- Role: the large wheel that drives the hollow reducer of a robot's forearm-roll axis, with leads passing through its middle.
- Datum: the face of the reducer's input, distances counted away from the reducer.
- Reducer input: flange 86 mm, spigot 53 mm × 3 mm high, six M4 threads on a 73 mm circle, 12 mm deep.
- Pinion: 28 teeth, module 1.25, 20°, axis 71.25 mm away, teeth from 0 to 18 mm. The pair must reduce about 3.07 to 1.
- Bearing 55 × 72 × 9 mm in the housing wall, which begins at 21 mm. It carries the free end of the wheel and input.
- Cable tube through the centre, 40 mm outside, turning at another speed.
- Torque 7.5 N m rated, 18.4 N m peak; 980 rpm; in the reducer's grease.
- 300 a year.

A centre distance of 71.25 mm with 28 teeth of module 1.25 calls for 86 teeth. The peak tooth force is 18.4 N m / 53.75 mm = 342 N, which is light for a 16 mm face.

The teeth turn at nearly 1,000 rpm in grease shared with the reducer, so wear debris matters more than strength. The wheel is turned and hobbed in 16MnCr5 and case-hardened; then the journal and the pilot are ground, since these two decide how true it runs.

One piece does three jobs. A 53 mm recess centres it on the input. Six M4 screws, sunk 4.5 mm, carry the torque. A 55 mm journal on the far side runs in the bearing. A 60 mm collar, 5 mm long, holds the teeth clear of the wall and seats the bearing's inner ring.

The 43 mm bore leaves 1.5 mm round the cable tube.

The part in CadQuery (millimetres):

```python
"""J4 centre gear."""

import math
import cadquery as cq

PRESS = 0.02
CLEARANCE = {3: 3.4, 4: 4.5, 5: 5.5, 6: 6.6, 8: 9, 10: 11, 12: 13.5, 16: 17.5, 20: 22}
COUNTERBORE = {4: 8, 5: 10, 6: 11, 8: 14, 10: 17}
BACKLASH = 0.06  # of the module, on each gear

module, wheel, width, sleeve = 1.25, 86, 16, 43
count, circle, screw = 6, 73, 4
bearing = (55, 72, 9)
GEAR_HUB = 5
GEAR_PILOT = 3


def polar(r, angle):
    return r * math.cos(math.radians(angle)), r * math.sin(math.radians(angle))


def gear_outline(module, teeth):
    """Involute teeth of 20 degrees, one on the x axis, with the root that a hob leaves."""
    pitch, rack = module * teeth / 2, math.radians(20)
    base, tip, root, corner = pitch * math.cos(rack), pitch + module, pitch - 1.25 * module, 0.2 * module
    thick = (math.pi / 2 - BACKLASH) * module / 2

    def half(r):
        angle = math.acos(min(base / r, 1))
        return math.degrees(thick / pitch + math.tan(rack) - rack - math.tan(angle) + angle)

    low = max(base, root + corner)
    mid = (low + tip) / 2
    foot = min(half(low) + math.degrees(corner / root), 170 / teeth)

    sketch = cq.Workplane("XY").moveTo(*polar(root, -foot))
    for k in range(teeth):
        middle = 360 * k / teeth
        if k:
            sketch = sketch.lineTo(*polar(root, middle - foot))
        sketch = (
            sketch.lineTo(*polar(low, middle - half(low)))
            .threePointArc(polar(mid, middle - half(mid)), polar(tip, middle - half(tip)))
            .lineTo(*polar(tip, middle + half(tip)))
            .threePointArc(polar(mid, middle + half(mid)), polar(low, middle + half(low)))
            .lineTo(*polar(root, middle + foot))
        )
    return sketch.close()


journal, pilot = (bearing[0] + PRESS / 2) / 2, sleeve / 2 + 5

# toothed disc, shoulder and bearing journal
gear = (
    gear_outline(module, wheel).extrude(width)
    .faces(">Z").workplane().circle(journal + 2.5).extrude(GEAR_HUB)
    .faces(">Z").workplane().circle(journal).extrude(bearing[2])
    .faces(">Z").edges().chamfer(0.5)
)

# bore, and the pilot from the face that lies on the reducer's input
gear = (
    gear.faces(">Z").workplane().hole(sleeve)
    .faces("<Z").workplane().circle(pilot).cutBlind(-(GEAR_PILOT + 1))
    .faces("<Z").edges(cq.selectors.NearestToPointSelector((0, 0, 0))).chamfer(0.5)
)

# screw holes, half a step off the x axis
gear = (
    gear.copyWorkplane(cq.Workplane("XY", origin=(0, 0, width)))
    .polarArray(circle / 2, 180 / count, 360, count)
    .cboreHole(CLEARANCE[screw], COUNTERBORE[screw], screw + 0.5)
)

result = gear
```
